- 100 million a year, each used once.
- The part pierces a vial stopper or skin and carries liquid both ways.
- Outside diameter 0.800 to 0.830 mm (ISO 9626, 21G).
- Datum: the front face of the plastic hub that carries it. Its rear end sits 6.5 mm behind the datum, in a flat-bottomed recess during assembly.
- Three guides in the hub leave it a 0.84 mm bore, from 4.5 to 1.2 mm behind.
- Cured epoxy surrounds it from 5.8 mm behind to 1.6 mm ahead, then as a thin film to 3.6 mm ahead.
- Usable length, from 1.6 mm ahead to the point: 25 mm, +1.5/-2.5.
- Pull 44 N along the axis. Piercing at most 7 N, without buckling.
- At least 20 ml/min of water under a 1 m head.
- Water-based drugs, blood, alcohol.

Adding 6.5, 1.6 and 25 mm gives 33.1 mm, so the tube is 33 mm long. Its wall is a compromise between flow and strength. A 0.1 mm wall leaves a 0.6 mm bore, good for about 32 ml/min, or 25 at a tolerance limit of 0.55 mm; a regular-wall tube at its 0.495 mm limit would pass only about 18.

The section is then 0.22 mm², so 44 N makes 200 MPa. That is too near the yield of annealed 304 but easy for hard-drawn, at about 750 MPa. With its point free, the tube buckles at 10.6 N under a centred push, or 9.5 N with the largest bore.

Stock tube is cut square at the rear, to sit flat in the recess, and ground at the front. The main bevel is 11 degrees, and the whole point is 3.5 mm long. Two side facets at 23 degrees turn its rounded end into a sharp tip that starts a slit, and all three faces are open to a wheel.

The rear is left matt and free of oil for the epoxy. Only the free length is polished and siliconed.

The model, in OpenSCAD:

```openscad
// Cannula, point up. Z = 0 is its rear end, so the hub's front face is at z = 6.5.

$fn = 96;

TUBE_D = 0.8; // 21G, ISO 9626
TUBE_L = 33;
TUBE_WALL = 0.1;
BEVEL_ANGLE = 11;
BEVEL_L = 3.5;
FACET_ANGLE = 23;
FACET_ROLL = 45;

GRIND_SIZE = 3 * BEVEL_L;

// The metal that is ground away on one side of a sloping plane through a point.
module grind(at, angle, roll = 0) {
    translate(at)
        rotate([angle, 0, roll])
            translate([-GRIND_SIZE / 2, 0, -GRIND_SIZE / 2])
                cube(GRIND_SIZE);
}

// The main bevel and the two lancet facets.
module point_grinds() {
    heel = [0, TUBE_D / 2, TUBE_L - BEVEL_L];
    tip = [0, -TUBE_D / 2, TUBE_L];

    grind(heel, BEVEL_ANGLE);
    for (roll = [FACET_ROLL, -FACET_ROLL])
        grind(tip, FACET_ANGLE, roll);
}

difference() {
    linear_extrude(height = TUBE_L)
        difference() {
            circle(d = TUBE_D);
            circle(r = TUBE_D / 2 - TUBE_WALL);
        }
    point_grinds();
}
```
